Design the rear cover of a servo motor: it shields an optical encoder to IP65 and carries the encoder's socket. Measure from the rear bracket's face, z rearward, y up.

- Bracket: 60 mm square, with a 10 mm groove at each corner that must stay open for the mounting bolts; register Ø51.97, 2.5 high, with a 1 mm O-ring at its root.
- Cover screws, M3: (−27, −17), (17, −27), (27, 17), (−17, 27).
- Tie screw heads, Ø6 × 3.4, bear on the bracket at (−27, 17), (17, 27), (27, −17), (−17, −27) and must stay clear.
- Encoder: Ø48 up to z 14.1; its wires loop up to z 24.
- Socket, facing up, centred on x 7, z 13.5: flange 20.4 square, body 17.3 square and 3.4 deep with a 1 mm O-ring 2 mm below the flange. Two M2 plug screws pass through it at (x 1.4, z 19.1) and (x 12.6, z 7.9) into inserts Ø3 × 4.

Room: z 38, y 50 with the socket's 5.8 mm above its seat. One mould slide is allowed. We build 60,000 a year.

One slide is enough if everything that faces up belongs to the socket, so a tower with its top at y 35 carries the well and both insert bosses. The rest draws along z, except for a round mark 0.15 mm deep beside the tower, which the same slide must form. The round wall leans 1°.

Glass-filled PBT, flame-retardant, is injection-moulded with walls of about 1.5 mm round the encoder. With 3 mm at its sides and 4.7 mm in front of the well, the tower would sink and might pull the well out of true. It is therefore only 21.2 mm wide, which still bears the socket's flange, and its front is cored out 2.9 mm deep from the bracket's side, outside the O-ring. That leaves 1.6 to 1.8 mm round the well. The corners stay thicker, 3.2 mm, and up to 5 mm beside the insert bores, so slight sinks may remain there. The round body is 26.7 mm long and 25.1 mm deep inside, which clears the wire loop.

A moulded gland scatters, here by ±0.125 mm on Ø53.5. Over the Ø51.97 register that squeezes the 1 mm cord by 17 to 30 %, so even the largest moulding seals while it sits centred. Its bore, Ø52.1 and scattering alike, lets it shift by 0.13 mm, and one side then squeezes the cord by less than 5 %. The cover must therefore be held central to 0.05 mm while its screws are tightened, which leaves 12 %. The 17.6 mm well opens with a 20° lead-in for the socket's ring.

The bores for the heat-set inserts are Ø2.7, 0.3 mm under the inserts' Ø3; with only 0.02 mm the knurls would find nothing to grip.

The foot is 1.8 mm thick and rises to 4.5 mm at the four screw lugs. Its corners are cut away round the tie screws. The screw at (17, 27) lies under the tower, so a pocket 3.9 mm high, open to the tower's core, takes its head; the pocket's walls lean 4° where steel closes on steel.

The model, in FreeCAD:

```python
"""Encoder cover.

The part's z = 0 is the rear bracket's face. Z_... and MARK_Z are distances behind the motor's mounting face, which lies 61.5 in front of it.
"""

import FreeCAD as App
import Part
from FreeCAD import Vector
from math import cos, radians, sin, tan

FRAME = 60
FLAT = 40  # width of each side between the corner grooves
GROOVE_R = 4
EDGE_R = 1.2
SHELL_DRAFT = 0.5
FRONT_L, SHELL_L, REAR_T, COVER_L = 17, 40, 4.5, 26.7
Z_SHELL = FRONT_L
Z_REAR = Z_SHELL + SHELL_L
Z_COVER = Z_REAR + REAR_T
SCREW_FAR, SCREW_NEAR = 27, 17  # the eight M3 screws stand in pinwheel order
TIE_SPOTS = [(-SCREW_FAR, SCREW_NEAR), (SCREW_NEAR, SCREW_FAR), (SCREW_FAR, -SCREW_NEAR), (-SCREW_NEAR, -SCREW_FAR)]
LUG_SPOTS = [(x, -y) for x, y in TIE_SPOTS]
M3_CLEAR = 3.4
REGISTER_D = 52
COVER_BORE = REGISTER_D + 0.1
RECESS_DEPTH = 2.7
GLAND_DEPTH = 1.3
COVER_GLAND_D = 53.5
INSERT_BORE = 2.7  # 0.3 under the heat-set inserts, for their knurls to grip
COVER_D, COVER_WALL, COVER_DRAFT, COVER_EDGE_R = 55.2, 1.6, 1, 0.8
FOOT_INSET, FOOT_T, FOOT_D, COVER_LUG_H, COVER_LUG_W = 0.3, 1.8, 56.6, 4.5, 3.6
TIE_ROOM, TIE_ROOM_H = 3.4, 3.9  # round each tie screw's head
SHUT_OFF = 4  # draft of the tower's pocket, whose mouth is closed by steel on steel
TOWER_X, TOWER_W, TOWER_L, TOWER_TOP, TOWER_R = 7, 21.2, 24.1, 35, 1.5
TOWER_WALL = 1.8  # between the tower's core and the well, and over the core
TOWER_BLEND = 0.6
MARK_D, MARK_DEPTH, MARK_Z, MARK_ANGLE = 6.5, 0.15, 72.7, 110  # the round witness of a mould insert beside the tower
Z_SOCKET = 75
WELL, WELL_R, WELL_DEPTH = 17.6, 3.5, 18
WELL_LEAD_IN, WELL_LEAD_ANGLE = 0.35, 20  # for the socket's O-ring, under the socket's flange
SOCKET_SPIGOT_H = 3.4
SOCKET_RING_Y = -2
LOCK_OFFSET = 5.6
LOCK_BOSS_D = 7
LOCK_DEPTH = 4.5
LOCK_GLAND_D, LOCK_GLAND_DEPTH = 5.6, 0.75  # an O-ring round each insert shuts the screw's way off from the well
LOCK_SPOTS = [(side * LOCK_OFFSET, -side * LOCK_OFFSET) for side in (-1, 1)]  # along and across, from the socket's middle
Z_AXIS = Vector(0, 0, 1)


def polar(r, angle):
    return r * cos(radians(angle)), r * sin(radians(angle))


def lean(height, draft):
    """How far a wall with this draft moves over this height."""
    return height * tan(radians(draft))


def rounded(points, radii):
    """The closed outline through these points, each corner rounded by its radius."""
    corners = []
    for i, (p, r) in enumerate(zip(points, radii)):
        back = (points[i - 1] - p).normalize()
        ahead = (points[(i + 1) % len(points)] - p).normalize()
        half = back.getAngle(ahead) / 2
        inward = (back + ahead).normalize()
        corners.append((p + back * (r / tan(half)), p + inward * (r / sin(half) - r), p + ahead * (r / tan(half))))
    edges = []
    for i, (start, middle, end) in enumerate(corners):
        edges.append(Part.LineSegment(corners[i - 1][2], start).toShape())
        edges.append(Part.Arc(start, middle, end).toShape())
    return Part.Wire(edges)


def rounded_square(width, r, inset=0, x=0, y=0):
    h = width / 2 - inset
    points = [Vector(x - h, y - h, 0), Vector(x + h, y - h, 0), Vector(x + h, y + h, 0), Vector(x - h, y + h, 0)]
    return rounded(points, [r - inset] * 4)


def drafted(outline, height, draft_angle):
    """The outline raised from its plane, every wall leaning in by the draft.

    outline is a function that gives the wire for an inset.
    """
    end = outline(lean(abs(height), draft_angle)).translated(Vector(0, 0, height))
    return Part.makeLoft([outline(0), end], True, True)


def frame_outline(inset=0):
    """The square frame with a round-bottomed groove at each corner."""
    a, b = FRAME / 2 - inset, FLAT / 2 - inset
    points = [(a, -b), (a, b), (b, b), (b, a), (-b, a), (-b, b), (-a, b), (-a, -b), (-b, -b), (-b, -a), (b, -a), (b, -b)]
    return rounded([Vector(px, py, 0) for px, py in points], [EDGE_R - inset, EDGE_R - inset, GROOVE_R + inset] * 4)


def cover_room():
    """The inside of the cover, with its O-ring gland."""
    bore, gland, depth = COVER_BORE / 2, COVER_GLAND_D / 2, COVER_L - COVER_WALL
    end = bore - lean(depth - RECESS_DEPTH, COVER_DRAFT)
    section = [
        (0, 0), (gland + 0.3, 0), (gland, 0.3), (gland, GLAND_DEPTH), (bore, GLAND_DEPTH), (bore, RECESS_DEPTH), (end, depth), (0, depth), (0, 0)]
    face = Part.Face(Part.makePolygon([Vector(r, 0, z) for r, z in section]))
    room = face.revolve(Vector(0, 0, 0), Z_AXIS, 360)
    return room.makeFillet(0.6, [e for e in room.Edges if type(e.Curve) is Part.Circle and e.CenterOfMass.z > depth - 0.01])


def socket_well():
    """The way from the socket down through the tower, past a boss in two corners for the inserts of the plug's screws."""
    well = drafted(lambda inset: rounded_square(WELL, WELL_R, inset), -WELL_DEPTH, SHELL_DRAFT)
    lead_in = drafted(
        lambda inset: rounded_square(WELL + 2 * WELL_LEAD_IN, WELL_R + WELL_LEAD_IN, inset), SOCKET_RING_Y, WELL_LEAD_ANGLE)
    well = well.fuse(lead_in)
    out = 1 + LOCK_BOSS_D / 2 / LOCK_OFFSET
    for along, across in LOCK_SPOTS:
        boss = drafted(
            lambda inset: rounded_square(2 * LOCK_BOSS_D, LOCK_BOSS_D / 2, inset, along * out, across * out), -WELL_DEPTH, -SHELL_DRAFT)
        well = well.cut(boss.translated(Vector(0, 0, -SOCKET_SPIGOT_H)))
    for along, across in LOCK_SPOTS:
        spot = Vector(along, across, 0)
        well = well.fuse(Part.makeCylinder(INSERT_BORE / 2, SOCKET_SPIGOT_H + LOCK_DEPTH, spot, -Z_AXIS))
        well = well.fuse(Part.makeCylinder(LOCK_GLAND_D / 2, SOCKET_SPIGOT_H + LOCK_GLAND_DEPTH, spot, -Z_AXIS))
    well = well.removeSplitter()
    # stand it up: its x runs along the shaft, its y across
    middle = App.Placement(Vector(TOWER_X, TOWER_TOP, Z_SOCKET - Z_COVER), App.Rotation(Vector(1, 1, 1), -120))
    return well.transformed(middle.toMatrix())


def tie_rooms():
    """The corners that are cut from the cover's foot, so that the tie screws bear on the bracket."""
    x, y = TIE_SPOTS[1]
    room = drafted(
        lambda inset: rounded_square(10, 2, inset, x + 5 - TIE_ROOM - 1.2, y + 5 - TIE_ROOM), COVER_LUG_H, -COVER_DRAFT)
    room = room.cut(Part.makeCone(FOOT_D / 2, FOOT_D / 2 - lean(COVER_LUG_H, COVER_DRAFT), COVER_LUG_H))
    return [room.rotated(Vector(0, 0, 0), Z_AXIS, 90 * k) for k in range(4)]


def tower_pocket():
    """Room in the tower's front for the head of the top tie screw."""
    x, y = TIE_SPOTS[1]

    def slot(inset):
        r = TIE_ROOM - inset
        return Part.Wire([
            Part.Arc(Vector(x, y + r, 0), Vector(x - r, y, 0), Vector(x, y - r, 0)).toShape(),
            Part.LineSegment(Vector(x, y - r, 0), Vector(x + 6, y - r, 0)).toShape(),
            Part.Arc(Vector(x + 6, y - r, 0), Vector(x + 6 + r, y, 0), Vector(x + 6, y + r, 0)).toShape(),
            Part.LineSegment(Vector(x + 6, y + r, 0), Vector(x, y + r, 0)).toShape(),
        ])

    return drafted(slot, TIE_ROOM_H, SHUT_OFF)


def tower_core():
    """Thins the tower in front of the well; it is open toward the bracket, outside the O-ring, and joins the pocket."""
    depth = Z_SOCKET - Z_COVER - WELL / 2 - TOWER_WALL

    def mouth(inset):
        left, right = TOWER_X - WELL / 2 + inset, TOWER_X + WELL / 2 - inset
        low, high = TOWER_TOP - TOWER_WALL - 15 + inset, TOWER_TOP - TOWER_WALL - inset
        return Part.makePolygon([
            Vector(left, low, 0), Vector(right, low, 0), Vector(right, high, 0), Vector(left, high, 0), Vector(left, low, 0)])

    core = drafted(mouth, depth, COVER_DRAFT)
    return core.cut(Part.makeCone(FOOT_D / 2, FOOT_D / 2 + lean(depth, COVER_DRAFT), depth))


def cover_mark():
    r = COVER_D / 2 - MARK_DEPTH
    mark = Part.makeCylinder(MARK_D / 2, COVER_D / 2, Vector(0, 0, MARK_Z - Z_COVER), Vector(*polar(1, MARK_ANGLE), 0))
    return mark.cut(Part.makeCone(r, r - lean(COVER_L, COVER_DRAFT), COVER_L))


x, y = LUG_SPOTS[0]
rear_w = TOWER_W - 2 * lean(TOWER_L, SHELL_DRAFT)

foot = drafted(lambda inset: frame_outline(FOOT_INSET + inset), COVER_LUG_H, COVER_DRAFT)
for room in tie_rooms():
    foot = foot.cut(room)
# the foot is thin between its four lugs
above = Part.makeBox(FRAME + 2, FRAME + 2, COVER_LUG_H, Vector(-FRAME / 2 - 1, -FRAME / 2 - 1, FOOT_T))
lug = Part.makeBox(10, 10, COVER_LUG_H, Vector(x - 5, y - 10 + COVER_LUG_W, FOOT_T))
for k in range(4):
    above = above.cut(lug.rotated(Vector(0, 0, 0), Z_AXIS, 90 * k))
foot = foot.cut(above)

body = Part.makeCone(COVER_D / 2, COVER_D / 2 - lean(COVER_L, COVER_DRAFT), COVER_L)
body = body.makeFillet(COVER_EDGE_R, [e for e in body.Edges if e.CenterOfMass.z > COVER_L - 0.01])

tower = rounded([
    Vector(TOWER_X - TOWER_W / 2, TOWER_TOP, 0),
    Vector(TOWER_X - rear_w / 2, TOWER_TOP, TOWER_L),
    Vector(TOWER_X + rear_w / 2, TOWER_TOP, TOWER_L),
    Vector(TOWER_X + TOWER_W / 2, TOWER_TOP, 0),
], [TOWER_R] * 4)
tower = Part.Face(tower).extrude(Vector(0, -17, 0))

cover = foot.fuse(body).removeSplitter().fuse(tower).removeSplitter()
# the tower blends into the round wall behind the foot
wall = max([f for f in cover.Faces if isinstance(f.Surface, Part.Cone)], key=lambda f: f.Area)
blend = [e for e in wall.Edges if e.CenterOfMass.y > 15 and FOOT_T + 5 < e.CenterOfMass.z < TOWER_L + 0.1]
cover = cover.makeFillet(TOWER_BLEND, blend)

for tool in (cover_mark(), cover_room(), socket_well(), tower_pocket(), tower_core()):
    cover = cover.cut(tool)
for x, y in LUG_SPOTS:
    cover = cover.cut(Part.makeCylinder(M3_CLEAR / 2, COVER_LUG_H, Vector(x, y, 0)))

result = cover.removeSplitter()
Part.show(result)
```
